Three chuck jaws, 120° apart, are moved together by this scroll, 5 mm a turn over 16 mm of travel, and must stay tight at 500 N each when the hand lets go. From the chuck's face, z up, the jaws' teeth reach from z -7.9 down to -9.9 and are 2.7 mm thick with 2.3 mm gaps; the chuck's body has a 58 mm recess up to z -7.8, a 63 mm rim ending at z -12.95, and a hub of 27.97 mm, or 28.3 mm above the rim's end, while a circlip on the hub lies at z -20.05. The user spins it by hand and tightens it with a tommy bar whose tip is 4.9 mm across and 9 mm long; chips and oil get in, and 1,500 a year are needed.

A flat spiral of 5 mm pitch gives the jaws their 5 mm a turn. Where it starts, at 15.5 mm radius, it climbs at only atan(5 / (2π × 15.5)) = 2.9°, well under the 5.7° friction angle at 0.1, so the jaws cannot turn it back. The land is 2.2 mm wide, which leaves 0.1 mm of play in the jaws' gaps, and its floor is 0.3 mm below their teeth. The blank is turned from 42CrMo4, the spiral milled, and the part nitrided because the teeth slide along it under load. The bore is ground afterwards to 28 mm, to run on the hub with 0.03 mm of clearance; higher up it opens to 28.7 mm to clear the thicker root. The outer ring, 62.5 mm across and 7 mm thick, is knurled for quick turning. Three 5 mm holes, 10 mm deep, let the user move the bar on every third of a turn.

CAD program (CadQuery, mm):

```python
"""Scroll."""

import math
import cadquery as cq

EDGE = 0.5
KNURL_PITCH, KNURL_W, KNURL_LEAN = 2, 0.45, 30
CHUCK_T = 13
CHUCK_HUB_D = 28
SCROLL_Z = -8
HUB_ROOT = 28.3
SCROLL_SPIGOT = 57.6
BAR_D = 5
BAR_L = 10
RING_D = 62.5
RING_T = 7
SPIRAL_PITCH, SPIRAL_R, SPIRAL_ARCS, SPIRAL_STEP, LAND_W, LAND_H = 5, 15.5, 14, 60, 2.2, 2.2


def polar(radius, angle):
    return radius * math.cos(math.radians(angle)), radius * math.sin(math.radians(angle))


def knurl(body, d, z, width, leans=(-KNURL_LEAN, KNURL_LEAN)):
    """Cuts V grooves round a band whose middle is at z, one set for each lean."""
    for lean in leans:
        groove = (
            cq.Workplane("XY")
            .box(KNURL_W, KNURL_W, width)
            .rotate((0, 0, 0), (0, 0, 1), 45)
            .rotate((0, 0, 0), (1, 0, 0), lean)
            .translate((0, 0, z))
            .val()
        )
        grooves = (
            cq.Workplane("XY")
            .polarArray(d / 2, 0, 360, round(math.pi * d / KNURL_PITCH))
            .eachpoint(lambda place: groove.moved(place), useLocalCoordinates=True)
        )
        body = body.cut(grooves)
    return body


def spiral(angle, offset=0):
    """A point on the middle of the scroll's land, or so far outside it."""
    return polar(SPIRAL_R + offset + SPIRAL_PITCH * angle / 360, angle)


floor = SCROLL_Z - LAND_H

# ring, spigot and stepped bore
scroll = (
    cq.Workplane("XY", origin=(0, 0, -CHUCK_T - RING_T))
    .circle(RING_D / 2)
    .extrude(RING_T)
    .edges("%CIRCLE")
    .chamfer(0.3)
    .faces(">Z")
    .workplane()
    .circle(SCROLL_SPIGOT / 2)
    .extrude(floor + CHUCK_T)
    .faces(">Z")
    .workplane()
    .cboreHole(CHUCK_HUB_D, HUB_ROOT + 0.4, floor + CHUCK_T + EDGE)
)

# spiral land: out along the inner side, back along the outer side
land = cq.Workplane("XY", origin=(0, 0, floor)).moveTo(*spiral(0, -LAND_W / 2))
for k in range(SPIRAL_ARCS):
    land = land.threePointArc(
        spiral((k + 0.5) * SPIRAL_STEP, -LAND_W / 2),
        spiral((k + 1) * SPIRAL_STEP, -LAND_W / 2),
    )
land = land.lineTo(*spiral(SPIRAL_ARCS * SPIRAL_STEP, LAND_W / 2))
for k in reversed(range(SPIRAL_ARCS)):
    land = land.threePointArc(
        spiral((k + 0.5) * SPIRAL_STEP, LAND_W / 2),
        spiral(k * SPIRAL_STEP, LAND_W / 2),
    )
scroll = scroll.union(land.close().extrude(LAND_H))

# holes for the bar
bar_hole = (
    cq.Workplane("YZ", origin=(RING_D / 2 - BAR_L, 0, -CHUCK_T - RING_T / 2))
    .circle(BAR_D / 2)
    .extrude(BAR_L + EDGE)
)
for a in (0, 120, 240):
    scroll = scroll.cut(bar_hole.rotate((0, 0, 0), (0, 0, 1), a))

result = knurl(scroll, RING_D, -CHUCK_T - RING_T / 2, 1.5 * RING_T)
```
